- Job: lets the operator pull and push a printer's moving bed by hand.
- Datum: middle of the bed carriage's upright front lip, level with the carriage's underside.
- The lip is 270 mm wide and 26 mm high; its front face is flat from 7 mm up. It has four 4.5 mm holes, 21 mm up, at 45 and 100 mm to each side.
- Above: a heated plate, its underside 27 mm up, overhangs the lip by 3 mm.
- Below: belt tensioners pass 2 mm under the carriage, so nothing may hang below the datum.
- Reach forward: 60 mm at most, to save floor depth.
- Load: 100 N in any direction at the front edge, including someone leaning on it.
- Indoors, held with bare fingers.
- 300 a year.

The handle has to fit between the tensioners and the hot plate, so it is a low strip on the lip with a flat grip bent forward from its lower edge. Laser-cut 2 mm DC01 steel with one bend needs no tool, and powder coat makes it pleasant to hold.

The strip is 270 x 13 mm and ends level with the top of the lip, 1 mm below the plate. The grip is 116 mm wide and reaches 54 mm forward. Its 78 x 20 mm opening takes the fingers, and the front corners have 18 mm radii.

Beside the opening, two strips of 21 mm remain. With 100 N on the front edge, 30 mm away, the stress is 3,000 / (42 × 2² / 6) = 107 N/mm², which mild steel takes. The bar in front of the opening sets the grip's reach. With 100 N on its middle and its ends held by the sides, a 10 mm bar, which a reach of 50 mm would leave, comes to 100 × 78 / 8 / (10 × 2² / 6) = 146 N/mm², and the softest DC01 yields at 140. So the bar is 14 mm wide, and its stress is 100 × 78 / 8 / (14 × 2² / 6) = 104 N/mm². The middle screw holes lie less than 2 mm from the bend, so all four are drilled after bending to stay round.

The model, in build123d:

```python
"""Handle. Zero on the carriage's front lip, at the grip's underside, 13 mm above the brief's datum."""

import math
from build123d import *

UP = (0, 0, 1)
FRONT = (0, -1, 0)
CUT = Mode.SUBTRACT
CLEAR = {3: 3.4, 4: 4.5, 5: 5.5}
LIP_X = 135
HANDLE_Z = 13
HANDLE_T = 2
LIP_SCREWS = (-100, -45, 45, 100)
LIP_SCREW_Z = 21


def front_plane(y):
    return Plane.XZ.offset(-y)


def circles(points, d, mode=CUT):
    with Locations(*points):
        Circle(d / 2, mode=mode)


def outline(points, r=0):
    with BuildSketch() as shape:
        Polygon(*points, align=None)
        if r:
            fillet(shape.vertices(), r)
    return shape.sketch


def both_sides(points):
    return [*points, *[(-x, y) for x, y in reversed(points)]]


def slab(corners, thickness):
    return Solid.extrude(Face(Wire.make_polygon(corners)), thickness)


def flange(a, b, inward, along, leg, t, trim=(0, 0), ends=None, r=None):
    """An edge flange on the outer mould line a-b of a sheet of thickness t.

    inward lies in the sheet and along in the new leg, both away from the line. leg is its outside length, or its corners.
    trim is the relief at each end of the bend, and ends is how far the leg itself stops short of a and b.
    """
    a, b, inward, along, r = Vector(a), Vector(b), Vector(inward).normalized(), Vector(along).normalized(), r or t
    run = (b - a).normalized()
    into_sheet, into_leg = (along - inward * along.dot(inward)).normalized(), (inward - along * along.dot(inward)).normalized()
    setback = (r + t) / math.tan(math.radians(inward.get_angle(along)) / 2)
    start, end = a + run * trim[0], b - run * trim[1]
    for p, q, depth in ((a, b, setback), (a, start, setback + 0.6 * t), (end, b, setback + 0.6 * t)):
        if (q - p).length > 0.01:
            add(slab([p - inward * t, q - inward * t, q + inward * depth, p + inward * depth], into_sheet * t), mode=CUT)
    centre, middle = start + inward * setback + into_sheet * (r + t), (into_sheet + into_leg).normalized()
    inner, outer = ([centre - n * radius for n in (into_sheet, middle, into_leg)] for radius in (r, r + t))
    bend = Wire([Edge.make_three_point_arc(*inner), Edge.make_line(inner[2], outer[2]), Edge.make_three_point_arc(*outer),
                 Edge.make_line(inner[0], outer[0])])
    if not isinstance(leg, list):
        p, q = (a + run * ends[0], b - run * ends[1]) if ends else (start, end)
        leg = [p, q, q + along * leg, p + along * leg]
    add([Solid.extrude(Face(bend), end - start), slab(leg, into_leg * t).split(Plane(a + along * setback, z_dir=along))])


t = HANDLE_T
with BuildPart() as part:
    with BuildSketch(front_plane(0)):
        add(outline(both_sides([(LIP_X, 0), (LIP_X, 13)])))
        circles([(x, LIP_SCREW_Z - HANDLE_Z) for x in LIP_SCREWS], CLEAR[4])
    extrude(amount=t)
    flange((-60, 0, 0), (60, 0, 0), UP, FRONT, 54, t, trim=(t, t))
    fillet(part.edges().filter_by(Axis.Z).group_by(Axis.Y)[0], 18)
    with BuildSketch():
        with Locations((0, -30)):
            SlotOverall(78, 20)
    extrude(amount=t, mode=CUT)

result = part.part
```
